- Closes the inner end of a mower's hub motor and turns with the wheel; 200,000 a year.
- Datum: the drum's flange face, z into the motor. The drum's bore is 120 mm, its flange 142 mm across, with six M3 threads at radius 66.5.
- It carries a 6001 bearing (12 x 28 x 8) from z = -2 to 6, loaded toward -z, and a 12 x 22 x 5 lip seal on the fixed axle from z = -8.5 to -3.5.
- The magnets run 0.6 mm from the stator, so the bearing must lie true to the drum's bore.
- The magnet ring starts at z = 8; a sensor board reaches z = 2.4 between radius 37 and 52.
- The chassis starts at z = -15.
- Bearing load: 163 N radially and 40 N axially when the wheel skids sideways, plus 40 N of axial preload.
- The joint with the drum must be watertight: IP66.

The 0.6 mm magnet gap sets the accuracy. A die casting in A380 gives the shape, but not the fits. So the spigot, the flange face, the O-ring groove and the seats for bearing and seal are turned in one chucking, which keeps them on one axis.

The spigot is 119.94 mm in a 120 mm bore, 0.03 mm of play all round. It ends at z = 6, 2 mm short of the magnets. Its groove is 2.7 mm wide with a root of 117 mm. A 2 mm O-ring is squeezed there by 0.5 mm, and the screws lie outside it, in the wet.

The bearing is pressed into a 27.988 mm seat and rests on a shoulder that takes the axial load. Behind it the seal has its own 22 mm seat.

Between hub and spigot the plate is 2.8 mm thick and flat, which leaves 3.6 mm to the sensor board. The flange is 4 mm thick under the screws.

The model, in build123d:

```python
"""Motor cover. The drum's inner end, finished; stock is what the casting has to spare where it is turned, here 0.

z points into the motor, and the drum's flange face, the brief's datum, lies at z = -16.
"""

from math import atan2, cos, radians, sin, tan
from build123d import *

DRAFT = 1.0
DRUM_FOOT = -16
DRUM_FLANGE = (71, 6)
BOLT_R = 66.5
HUB_BEARING = (12, 28, 8)
INNER_BEARING_Z = -18
HUB_SEAT = HUB_BEARING[1] - 0.012  # M7
HUB_SEAL = (12, 22, 5)  # ISO 6194 lip seal
SPIGOT_D, O_RING_GROOVE, O_RING_ROOT, O_RING_Z, SEAL_Z, COVER_BACK = 119.94, 2.7, 117, -13.2, -24.5, -20


def lean(height, draft=DRAFT):
    """What a drafted wall gains or loses over a height."""
    return abs(height) * tan(radians(draft))


def polar(r, angle, centre=(0, 0)):
    return centre[0] + r * cos(radians(angle)), centre[1] + r * sin(radians(angle))


def round_about(r, count, first=0, centre=(0, 0)):
    return [polar(r, first + 360 * k / count, centre) for k in range(count)]


def outline(corners, radius=0, grow=0, plane=Plane.XY):
    """A face through corners (x, y) or (x, y, radius), counter-clockwise, rounded and grown outward."""
    points, edges, ends = [Vector(c[0], c[1]) for c in corners], [], []
    for k, corner in enumerate(points):
        before, after = (corner - points[k - 1]).normalized(), (points[(k + 1) % len(points)] - corner).normalized()
        turn = atan2(before.cross(after).Z, before.dot(after))
        out = (before + after).normalized().cross(Vector(0, 0, 1))
        tip, r = corner + out * (grow / cos(turn / 2)), corners[k][2] if len(corners[k]) > 2 else radius
        r = max(r + (grow if turn > 0 else -grow), 0.4) if r else 0
        reach = r * tan(abs(turn) / 2)
        ends.append((tip - before * reach, tip + after * reach))
        if r:
            edges.append(Edge.make_tangent_arc(ends[-1][0], before, ends[-1][1]))
    edges += [Edge.make_line(ends[k - 1][1], ends[k][0]) for k in range(len(ends)) if (ends[k - 1][1] - ends[k][0]).length > 1e-6]
    face = Face(Wire(edges))
    return plane * (face if face.normal_at().Z > 0 else -face)


def post(at, d, tip, foot, draft=DRAFT, plane=Plane.XY):
    """A round post or hole of diameter d at height tip, which widens by the draft toward height foot."""
    base = Plane(plane.from_local_coords((at[0], at[1], tip)), z_dir=plane.z_dir * (1 if foot > tip else -1))
    if draft:
        return Solid.make_cone(d / 2, d / 2 + lean(foot - tip, draft), abs(foot - tip), base)
    return Solid.make_cylinder(d / 2, abs(foot - tip), base)


def half_section(points):
    """Half the section of a round piece, from points (r, z) or (r, z, corner radius)."""
    return outline(points, plane=Plane.XZ)


stock = 0.0

spigot, seat, seal, slope = SPIGOT_D / 2 + stock, HUB_SEAT / 2 - stock, HUB_SEAL[1] / 2 - stock, stock * 0.7
face, top, lead = DRUM_FOOT + stock, INNER_BEARING_Z + HUB_BEARING[2], 0.01 if stock else 0.5
groove = [] if stock else [(r, O_RING_Z + k * O_RING_GROOVE / 2) for r, k in ((spigot, -1), (O_RING_ROOT / 2, -1), (O_RING_ROOT / 2, 1), (spigot, 1))]
with BuildPart() as cover:
    revolve(half_section([(8, SEAL_Z - 2.5), (14.4, SEAL_Z - 2.5, 1), (15, COVER_BACK, 1.5), (DRUM_FLANGE[0] - 0.15, COVER_BACK, 0.8), (DRUM_FLANGE[0], face), (spigot + slope, face), *groove,
                          (spigot, top - lead), (spigot - lead, top), (56.4, top), (55.9, COVER_BACK + 2.8, 1.5), (17.9, COVER_BACK + 2.8, 1.5), (17.4, top), (seat + lead, top),
                          (seat, top - lead), (seat - slope, INNER_BEARING_Z + stock), (seal, INNER_BEARING_Z + stock), (seal - slope, SEAL_Z + stock), (8.2, SEAL_Z + stock)]), Axis.Z)
    add([post(at, 3.4, DRUM_FOOT + 1, COVER_BACK - 0.1, 1) for at in round_about(BOLT_R, 6, 30)], mode=Mode.SUBTRACT)

result = cover.part
```
